In a robot's gripper, a sliding crosshead pulls a lever on each finger. Two of these parts join crosshead and lever on each side, one above and one below. Levels are from the gripper's middle plane.

- Ear and lever are both 5.6 mm thick, so their faces are at 2.8. Each has a 3.05 mm hole.
- Steel pins, 3 mm in diameter and 14 long, must turn in those holes and not in this part.
- Pin centres: 13 mm apart.
- The palm's wall is at 8.0. To each side there is 6 mm of room from the line of centres.
- The screw pulls 750 N, 900 at its peak, shared by four parts.
- The line of pull tilts by up to 6°.
- Dirt and rain; 160 a year.

Each part takes a quarter of the peak, 225 N. The room sets the thickness: from 3.0 to 7.8 leaves 0.2 mm to the lever and 0.2 to the palm, so the link is 4.8 mm thick.

The pins are pressed in, so the bores are reamed to 2.98 mm. That also makes each pair of links a small rigid frame round ear and lever, and puts the wear in their longer holes. I use 7075 so the thin eyes keep their grip on the pins.

The ends are round, 8 mm wide. That leaves 2.5 mm beside each bore, or 24 mm² in all, and 225 N makes 9 MPa there. The eye is sized for the press fit, not for the pull. Outline and both bores are milled from a block, so the 13 mm spacing comes from one clamping.

The model, in build123d:

```python
"""Drive link."""

import math
from build123d import *

PITCH = {2: 0.4, 2.5: 0.45, 3: 0.5, 4: 0.7, 5: 0.8, 6: 1, 8: 1.25, 10: 1.5, 12: 1}
PRESS = 0.02  # a hole that holds a dowel is reamed so much under size
LINK_Z = 7.8
LEVER_Z = 2.8
DRIVE_LINK = 13
UP = (0, 0, 1)
CUT = Mode.SUBTRACT
HOLES = []  # the hole table of the piece last built; the machine programs read it


def outline(points):
    """A polygon; a third number in a corner is its radius."""
    area = sum(a[0] * b[1] - b[0] * a[1] for a, b in zip(points, points[1:] + points[:1]))
    with BuildSketch() as sketch:
        Polygon(*[p[:2] for p in (points if area > 0 else points[::-1])], align=None)
        for x, y, radius in (p for p in points if len(p) == 3):
            fillet(sketch.vertices().sort_by_distance((x, y, 0))[0], radius)
    return sketch.sketch


def slot(a, b, width):
    with BuildSketch() as sketch:
        SlotCenterPoint(((a[0] + b[0]) / 2, (a[1] + b[1]) / 2), b, width)
    return sketch.sketch


def pad(sketch, start, end, plane=Plane.XY, mode=Mode.ADD):
    """Extrudes a sketch between two levels of a plane."""
    extrude(plane.offset(min(start, end)) * sketch, amount=abs(end - start), dir=plane.z_dir, mode=mode)


def broken(profile):
    """A turned profile (r, z); a third number in a corner is its chamfer."""
    points = []
    for k, (r, z, *size) in enumerate(profile):
        for other in (profile[k - 1], profile[(k + 1) % len(profile)]) if size else ():
            share = size[0] / math.dist((r, z), other[:2])
            points.append((r + share * (other[0] - r), z + share * (other[1] - z)))
        points += [] if size else [(r, z)]
    return points


def turned(profile, plane=Plane.XY, mode=Mode.ADD):
    """Revolves a profile (r, z) about a plane's normal."""
    section = Plane(plane.origin, x_dir=plane.x_dir, z_dir=-plane.y_dir) * outline(broken(profile))
    revolve(section, axis=Axis(plane.origin, plane.z_dir), mode=mode)


def hole_pattern(kind, points, up, d, depth, blind=False, sink=0, seat=None):
    """Holes that open toward up. sink: a countersink's diameter; seat: a counterbore's diameter and depth."""
    core = d - PITCH[d] if kind == "tap" else round(d - 0.19, 1) if kind == "ream" else d
    drilled = depth + (3 * PITCH[d] if kind == "tap" and blind else 0)
    wall = [(d / 2, 0)]
    if sink:
        wall = [(sink / 2, 0), (d / 2, (d - sink) / 2)]
    if seat:
        wall = [(seat[0] / 2, 0), (seat[0] / 2, -seat[1]), (d / 2, -seat[1])]
    wall.append((d / 2, -depth))
    if drilled > depth:
        wall += [(core / 2, -depth), (core / 2, -drilled)]
    tip = core / 2 * math.tan(math.radians(31)) if blind and kind != "bore" else 0
    with BuildPart(mode=Mode.PRIVATE) as tool:
        turned([(0, 0), *wall, (0, -drilled - tip)])
    add([tool.part.moved(Location(Plane(p, z_dir=up))) for p in points], mode=CUT)
    HOLES.extend({"kind": kind, "at": tuple(p), "up": tuple(up), "d": d, "core": core, "depth": depth, "drilled": drilled, "blind": blind, "sink": sink, "seat": seat} for p in points)


def reamed(points, up, d, depth, blind=False):
    hole_pattern("ream", points, up, d, depth, blind)


with BuildPart() as part:
    pad(slot((0, 0), (DRIVE_LINK, 0), 8), LEVER_Z + 0.2, LINK_Z)
    reamed([(x, 0, LINK_Z) for x in (0, DRIVE_LINK)], UP, 3 - PRESS, LINK_Z - LEVER_Z - 0.2)

result = part.part
```
